Between the lid of an indoor wall box and its rim, this seal keeps out dust and water jets (IP55) at -25 to 60 °C, and it must recover each time the lid is opened. It lies in a channel in the lid, 4 mm wide, whose outer edges form a rectangle of 293.8 x 170.5 mm; from that rectangle's lower left corner, the rim's lips press on it at x 0.5 to 1.5 and 292.3 to 293.3, at y 169 to 170, and at y up to 2. With the lid locked, 2.7 mm remains between the channel's floor and the lips; only two locks and a hinge hold the lid down, so the seal must be soft. The box is made 20,000 times a year.

With two locks on a long lid, a hard rubber seal would lift the middle. I use soft closed-cell foam, which doesn't soak up water. At 4 mm thick in a 2.7 mm gap it is squeezed by 1.3 mm, or 32%. That leaves some squeeze where the lid bows a little.

The ring is 3.8 mm wide, 0.1 mm clear of each side of its channel, so it drops in without wrinkling and still lies on every lip. Its outer corners are rounded 1.5 mm and its inner ones 0.5 mm.

A steel-rule die cuts it as one closed ring. Strip laid by hand would waste less foam but leave a joint, and a joint is where water gets in. It is glued into the lid, so it stays put when the lid swings.

The model, in CadQuery:

```python
"""Cover gasket; the lower left corner of its channel's outer rectangle is at x = 1.5, y = -82."""

import cadquery as cq

WIDTH = 180
HEIGHT = 152
FRONT, REAR = -WIDTH / 2, WIDTH / 2
PLAY = 0.1
RIM = 144
COVER_END = 296.8
SKIRT = 1.5
AXIS_INSET = 3.5
HINGE_Z = HEIGHT - AXIS_INSET
NOTCH = HINGE_Z - RIM
COVER_HINGE = FRONT + AXIS_INSET
GASKET = 4
GASKET_WIDTH = 4
GASKET_EDGES = (PLAY, 1.5), (GASKET_WIDTH - PLAY, 0.5)  # inset and corner radius, outside and inside
COVER_SEAL = (SKIRT, COVER_END - SKIRT, COVER_HINGE + NOTCH, REAR - SKIRT)


def block(a0, a1, b0, b1, inset, r):
    """A gasket-high block with rounded corners, by its edges."""
    return (
        cq.Workplane("XY")
        .center((a0 + a1) / 2, (b0 + b1) / 2)
        .rect(a1 - a0 - 2 * inset, b1 - b0 - 2 * inset)
        .extrude(GASKET)
        .edges("|Z")
        .fillet(r)
    )


outside, inside = (block(*COVER_SEAL, by, r) for by, r in GASKET_EDGES)

result = outside.cut(inside)
```
